Two of a survey vehicle's four stern thrusters turn this right-handed propeller, which must push equally well ahead and astern. It slides onto a 12 mm shaft and is driven by a 4 mm cross pin, 24 mm long; from that pin's centre, the pod's end face lies 6 mm forward and the spinner that holds the propeller, 30 mm across, 26 mm aft, while the next propeller's shaft is 213 mm away. The motor gives 1.9 N m at 1,500 rpm and 4 N m at peak, the vehicle reaches 2.5 m/s in salt water, and four are needed a year.

Equal thrust both ways calls for blades with like faces and edges. The section is symmetrical, close to an ellipse, which costs some efficiency ahead.

The diameter is 190 mm, which leaves over 20 mm to the next propeller. With a pitch of 120 mm, 1,500 rpm advances 3.0 m/s, a fifth above top speed.

Twisted blades at four a year suit sintered PA12; the bore is then reamed to 12.1 mm. At peak torque the thrust is about 2π x 4 / 0.12 = 210 N, 70 N a blade. The root, 26 mm wide and 8.5 thick, then bends to about 19 MPa, against some 45 MPa strength. Blades thin to 2 mm at the tip.

The hub tapers from 38 mm to the spinner's 30. A 4.6 mm slot, open at the front, drops over the pin with 0.3 mm left behind it, so fitting the spinner doesn't load the pin. Pushing ahead, the hub closes that gap and bears on the pin; astern, it bears on the spinner.

CAD program (FreeCAD, mm):

```python
"""Right propeller. z runs aft along the shaft's axis, and the drive pin's centre is at z = 221."""

import FreeCAD as App
import Part
from FreeCAD import Vector
from math import atan, cos, pi, sin

DRIVE_PIN = (4, 24)
DRIVE_PIN_Z = 221
HUB_Z, HUB_D, HUB_BORE, HUB_PLAY = (217, 247), (38, 30), 12.1, 0.3
PROP_PITCH = 120  # 2.5 m/s takes about 1,300 rpm and 1.1 N m
BLADE = [(12, 22, 9), (20, 26, 8.5), (28, 30, 7.8), (36, 35, 7), (46, 40, 6), (62, 43, 4.5), (78, 37, 3.2), (89, 25, 2.6), (95, 9, 2)]  # radius, chord, thickness
BLADE_SECTION = [(-0.5, 0), (-0.35, 0.37), (0, 0.5), (0.35, 0.37), (0.5, 0)]


def blade_section(chord, thickness):
    """Poles and knots of the closed cubic spline through the section's points, symmetric about both axes."""
    edge, shoulder, crown = [Vector(u * chord, v * thickness, 0) for u, v in BLADE_SECTION[:3]]
    a, b = (shoulder - edge).Length, (crown - shoulder).Length
    s, w = a + b, a + 2 * b

    # The end tangent is 0.6 long; the other poles follow from the shoulder and the crown
    p1 = edge + Vector(0, 0.6 * a / 3, 0)
    k = a * b / s + 2 * a * b / w
    x2 = (s * shoulder.x - b * b * p1.x / s) / k
    y2 = (s * shoulder.y - b * b * p1.y / s - a * a * crown.y / s) / (k - a * a * b / (w * s))
    y3 = (w * crown.y - b * y2) / s
    half = [edge, p1, Vector(x2, y2, 0), Vector(0, y3, 0),
            Vector(-x2, y2, 0), Vector(-p1.x, p1.y, 0), Vector(-edge.x, 0, 0)]

    # face and back are alike, since it thrusts both ways
    poles = half[:-1] + [p * -1 for p in half[1:]]
    knots = [0]
    for step in (a, b, b, a) * 2:
        knots.append(knots[-1] + step)
    return poles, knots


middle = sum(HUB_Z) / 2

# Blade along +x
sections = []
for r, chord, thickness in BLADE:
    slope = atan(PROP_PITCH / (2 * pi * r))
    x_dir = Vector(0, cos(slope), sin(slope))
    y_dir = Vector(0, -sin(slope), cos(slope))
    poles, knots = blade_section(chord, thickness)
    poles = [Vector(r, 0, middle) + x_dir * p.x + y_dir * p.y for p in poles]
    curve = Part.BSplineCurve()
    curve.buildFromPolesMultsKnots(poles, [4, 1, 1, 1, 2, 1, 1, 1, 4], knots, False, 3)
    sections.append(Part.Wire([curve.toShape()]))
blade = Part.makeLoft(sections, True, False, False, 8)

# Hub with its chamfered bore
height = HUB_Z[1] - HUB_Z[0]
base = Vector(0, 0, HUB_Z[0])
hub = Part.makeCone(HUB_D[0] / 2, HUB_D[1] / 2, height, base)
hub = hub.cut(Part.makeCylinder(HUB_BORE / 2, height, base))
rims = [e for e in hub.Edges
        if isinstance(e.Curve, Part.Circle) and abs(2 * e.Curve.Radius - HUB_BORE) < 0.01]
hub = hub.makeChamfer(0.5, rims)

piece = hub.multiFuse([blade.rotated(Vector(0, 0, 0), Vector(0, 0, 1), angle) for angle in (60, 180, 300)])

# Slot for the drive pin
length, width = DRIVE_PIN[1] + 1, DRIVE_PIN[0] + 0.6
top = DRIVE_PIN_Z + DRIVE_PIN[0] / 2 + HUB_PLAY
piece = piece.cut(Part.makeBox(length, width, 10, Vector(-length / 2, -width / 2, top - 10)))

result = piece
Part.show(result)
```
